Under each motor of a small quadcopter, a foot closes the motor's housing and stands on the ground (z = 0); 800,000 are needed a year. The housing is 9.0 mm across and ends at z = 3.6 with a 7.24 mm bore, which has two opposite windows, 2.1 mm wide, from z = 4.5 to 5.5, and midway between them a slit, 1.7 mm wide at the rim and 1.4 mm at its top, where two 0.5 mm motor leads come out after a bend under the motor that reaches down to z = 3.7. The motor's lower end is at z = 5.5 and must be backed up when a propeller is pressed onto its shaft, which is done with the foot on a support, and a hard landing brings 10 N straight up.

In a landing the ground pushes the foot up, and when a propeller is pressed on the motor bears down on it, so a shoulder at z = 3.6 carries the landing into the housing's rim, and the spigot above it ends 0.1 mm below the motor, ready to back it up. The spigot is 7.18 mm across, a close fit in the bore, with a notch for the leads.

Nothing pulls the foot down hard, so two snaps are enough. Each barb is 1.8 mm wide and overlaps the window's lower edge by 0.37 mm. It sits 0.15 mm above that edge, so that it always springs out. The slit lets the housing open a little as they pass.

Below the shoulder the foot tapers to 4.2 mm and is hollow with walls of 0.9 to 1.1 mm, to save weight. The spigot is hollow too, which gives the leads room for their bend. A notch in the shoulder under each barb lets the mould form it in a straight pull. ABS is stiff enough to snap and hold.

The part in FreeCAD (millimetres):

```python
"""Foot. Snaps into the slit pod and backs up the motor; the notch for the leads is toward -x"""

import math
import FreeCAD as App
import Part
from FreeCAD import Vector

WALL = 0.9
DRAFT = 0.7  # degrees
LEAN = math.tan(math.radians(DRAFT))
PARTING_Z = 11
ARM_Z = PARTING_Z + 0.1
LEAD_SLOT = 1.4
MOTOR_L = 16
MOTOR_FACE_Z = 21.5
MOTOR_END_Z = MOTOR_FACE_Z - MOTOR_L
POD_R = 4.6
POD_MOUTH_R = 3.62
POD_BOTTOM_Z = 3.6
FOOT_R = 2.1
FOOT_PLAY = 0.06
BARB, BARB_W, FOOT_BARB_Z = 0.4, 1.8, 4.65  # the two snaps
Z_AXIS = Vector(0, 0, 1)


def turned(points):
    """A solid of revolution about Z from the corners of its profile."""
    face = Part.Face(Part.makePolygon(points + points[:1]))
    return face.revolve(Vector(0, 0, 0), Z_AXIS, 360)


def around_spigot(radius, height):
    """The room around the spigot, above the foot's shoulder, with a notch in the shoulder under each barb, which the mould reaches through."""
    width, length = BARB_W + 0.3, 2 * POD_R + 1
    notches = Part.makeBox(width, length, POD_BOTTOM_Z, Vector(-width / 2, -length / 2, 0))
    above = Part.makeBox(length, length, height - POD_BOTTOM_Z, Vector(-length / 2, -length / 2, POD_BOTTOM_Z))
    # the cylinder's seam is turned to -x, where the lead slot removes it
    core = Part.makeCylinder(radius, height).rotated(Vector(0, 0, 0), Z_AXIS, 180)
    return notches.fuse(above).cut(core)


rim, spigot, top = POD_R - LEAN * (ARM_Z - POD_BOTTOM_Z), POD_MOUTH_R - FOOT_PLAY / 2, MOTOR_END_Z - 0.1

barbs = turned([Vector(x, 0, z) for x, z in (
    (spigot - 0.5, FOOT_BARB_Z), (spigot + BARB, FOOT_BARB_Z), (spigot + BARB, FOOT_BARB_Z + 0.1),
    (spigot - 0.05, top), (spigot - 0.5, top))])
barbs = barbs.common(Part.makeBox(BARB_W, 2 * POD_R, top, Vector(-BARB_W / 2, -POD_R, 0)))

# the spigot is left oversize here, with its top chamfer running on outward
foot = turned([Vector(0, y, z) for y, z in (
    (0, 0), (FOOT_R - 0.4, 0), (FOOT_R, 0.3), (rim - 0.05, POD_BOTTOM_Z - 0.6), (rim, POD_BOTTOM_Z),
    (spigot + 0.2, top - 0.6), (spigot - 0.2, top),
    (spigot - WALL, top), (spigot - WALL - 0.05, POD_BOTTOM_Z - 1), (FOOT_R - 0.7, WALL), (0, WALL))])
foot = foot.cut(around_spigot(spigot, top))

slot_w = LEAD_SLOT + 0.2
foot = foot.cut(Part.makeBox(3, slot_w, 3, Vector(-POD_MOUTH_R - 1.5, -slot_w / 2, POD_BOTTOM_Z)))
foot = foot.fuse(barbs).removeSplitter()

result = foot
Part.show(result)
```
